- Robot-side body of an automatic tool coupling, and cylinder for its lock piston.
- Datum: coupling face z = 0, z toward the robot, x and y from the axis; mm.
- Ball sleeve: pressed in a 30 seat up to z = 5, with a 35.6 collar above.
- Piston: 36 bore; its head moves between z = 9 and 22. Air at 6 bar on either side, M5 fittings.
- Cap at z = 27: four M4 at (±24, ±10), 35.9 spigot 3 deep, seal cord 1.5 round the bore.
- Guide pins, pressed 7 deep: 6 at (20, −20), 5 at (−20, 20).
- Tool air: four ways at (±11, ±23.5), each sealed by a rubber bush 7 × 5; M5 fittings on the ±y sides.
- ±y sides: a boss on M3 at x = 0, z = 11. +x side: contact block on M4 at y = ±14, z = 10.
- The tool body is 62 square, clamped with 1,100 N.
- 300 a year.

Everything here opens from the two ends or square to a side face, so I mill it from 7075, whose threads stand repeated refitting, and anodise it. The block is 62 mm square and 27 mm high. Its corners are cut 13 mm back, which gives the lock and unlock fittings faces of their own and leaves the ±y sides to tool air and bosses.

The lock port sits at z = 22, above the 5 mm pin's hole in the same corner. The unlock port is at z = 9.5 in a corner without a pin. Each narrows to 2 mm where it enters the cylinder. The bore's mouth opens to 37 mm at 30°, so the piston's seal closes as it goes in. A groove 1.15 mm deep squeezes the cap's cord.

The rubber bushes sit in pockets 4.4 mm deep and stand 0.6 mm proud; a wider 9.5 mm mouth takes the rubber that bulges when the halves close. A shallow line runs round the outside at z = 17.5.

The part in CadQuery (millimetres):

```python
"""Robot half."""

from math import cos, radians, sin, sqrt, tan
import cadquery as cq


def polar(r, angle):
    return r * cos(radians(angle)), r * sin(radians(angle))


def corners(x, y):
    return [(x, y), (-x, y), (-x, -y), (x, -y)]


PITCH = {2: 0.4, 2.5: 0.45, 3: 0.5, 4: 0.7, 5: 0.8, 6: 1}
POINT = tan(radians(20))  # height of a 140 degree drill point for each mm of radius
EDGE = 0.5  # edge break and lead-in
ROBOT_HALF_T = 27
GLAND_WIDE, GLAND_DEEP = 2, 1.15  # room for a 1.5 cord
COUPLING_W = 62
COUPLING_FLAT = 36
SEAM_Z, SEAM_W, SEAM_DEEP = 17.5, 0.5, 0.3
CORNER_FACE = (COUPLING_W + COUPLING_FLAT) / 2 / sqrt(2)
CYLINDER_D = 36
CYLINDER_LEAD = 30
SLEEVE_D = 30
SLEEVE_SEAT_H = 5
CAP_SCREWS, CAP_THREAD = corners(24, 10), (4, 7.5, 10)
LOCK_PORTS = [(135, 22), (45, 9.5)]  # lock and unlock: direction, height
LOCK_PORT_THREAD, ORIFICE_D = (5, 5.5, 8), 2
AIR_X, AIR_Y, AIR_Z, AIR_D, AIR_THREAD = 11, 23.5, 11, 3, (5, 5.5, 9)
AIR_WAYS = corners(AIR_X, AIR_Y)
BUSH_D = 7
BUSH_POCKET = 4.4
BUSH_ROOM_D, BUSH_ROOM_H = 9.5, 2.2  # the squeezed rubber swells into this, and fills 78% of the pocket round its bore
GUIDE_D = 6
SMALL_GUIDE_D = 5
GUIDE_ROOT = 7
GUIDES = {GUIDE_D: ((20, -20), 10, 10), SMALL_GUIDE_D: ((-20, 20), 8, 8)}  # place; then diameter and length of the steel bush in the tool body that takes the pin, not used here
BOSS_THREAD = (3, 6.5, 8.5)
BLOCK_SCREW_Y = 14
BLOCK_SCREW_Z = 10
BLOCK_THREAD = (4, 7.2, 9)


def radial(angle, distance, z):
    """A workplane that faces outward at that angle; its x lies level and its y points up."""
    return cq.Workplane(cq.Plane((*polar(distance, angle), z), (*polar(1, angle + 90), 0), (*polar(1, angle), 0)))


def underside(x, y):
    """A workplane on the bottom face that faces down."""
    return cq.Workplane(cq.Plane((x, y, 0), (1, 0, 0), (0, 0, -1)))


def drilled(workplane, d, depth, thread=None, points=((0, 0),)):
    """Blind holes that end in the drill's point; with thread = (size, depth) their mouths are tapped."""
    mouth = [(thread[0] / 2, 0), (thread[0] / 2, -thread[1]), (d / 2, -thread[1])] if thread else [(d / 2, 0)]
    profile = [(0, 0), *mouth, (d / 2, -depth), (0, -depth - d / 2 * POINT)]
    hole = cq.Workplane("XZ").polyline(profile).close().revolve(360, (0, 0), (0, 1)).val()
    return workplane.pushPoints(list(points)).eachpoint(lambda loc: hole.moved(loc), useLocalCoordinates=True)


def core(size):
    return round((size - PITCH[size]) * 20) / 20


def tapped(workplane, size, thread, depth, points=((0, 0),)):
    return drilled(workplane, core(size), depth, (size, thread), points)


def robot_half_outline(z=0):
    w, f = COUPLING_W / 2, COUPLING_FLAT / 2
    points = [(w, -f), (w, f), (f, w), (-f, w), (-w, f), (-w, -f), (-f, -w), (f, -w)]
    return cq.Workplane("XY", origin=(0, 0, z)).polyline(points).close()


seam_bottom = SEAM_Z - SEAM_W / 2
seam_root = robot_half_outline(seam_bottom).offset2D(-SEAM_DEEP, "intersection").extrude(SEAM_W)
seam = robot_half_outline(seam_bottom).extrude(SEAM_W).cut(seam_root)
part = robot_half_outline().extrude(ROBOT_HALF_T).cut(seam)

# sleeve seat, cylinder and the gland of its cap
gland_z = ROBOT_HALF_T - GLAND_DEEP
bore = (
    cq.Workplane("XZ")
    .polyline([
        (0, 0),
        (SLEEVE_D / 2, 0),
        (SLEEVE_D / 2, SLEEVE_SEAT_H),
        (CYLINDER_D / 2, SLEEVE_SEAT_H),
        (CYLINDER_D / 2, gland_z - EDGE / tan(radians(CYLINDER_LEAD))),
        (CYLINDER_D / 2 + EDGE, gland_z),
        (CYLINDER_D / 2 + GLAND_WIDE, gland_z),
        (CYLINDER_D / 2 + GLAND_WIDE, ROBOT_HALF_T),
        (0, ROBOT_HALF_T),
    ])
    .close()
    .revolve(360, (0, 0), (0, 1))
)
part = part.cut(bore)

part = part.cut(tapped(cq.Workplane("XY", origin=(0, 0, ROBOT_HALF_T)), *CAP_THREAD, points=CAP_SCREWS))

for angle, z in LOCK_PORTS:
    part = part.cut(tapped(radial(angle, CORNER_FACE, z), *LOCK_PORT_THREAD))
    part = part.cut(drilled(radial(angle, CORNER_FACE, z), ORIFICE_D, CORNER_FACE - CYLINDER_D / 2 + 1))

for angle in (90, 270):
    part = part.cut(tapped(radial(angle, COUPLING_W / 2, AIR_Z), *BOSS_THREAD))
    part = part.cut(tapped(radial(angle, COUPLING_W / 2, AIR_Z), *AIR_THREAD, points=[(AIR_X, 0), (-AIR_X, 0)]))

part = part.cut(cq.Workplane("XY").pushPoints(AIR_WAYS).circle(BUSH_ROOM_D / 2).extrude(BUSH_ROOM_H))
part = part.cut(cq.Workplane("XY").pushPoints(AIR_WAYS).circle(BUSH_D / 2).extrude(BUSH_POCKET))
part = part.cut(drilled(underside(0, 0), AIR_D, AIR_Z, points=AIR_WAYS))

for d, (place, *_) in GUIDES.items():
    part = part.cut(drilled(underside(*place), d, GUIDE_ROOT + 1))

block_screws = [(BLOCK_SCREW_Y, 0), (-BLOCK_SCREW_Y, 0)]
part = part.cut(tapped(radial(0, COUPLING_W / 2, BLOCK_SCREW_Z), *BLOCK_THREAD, points=block_screws))

result = part
```
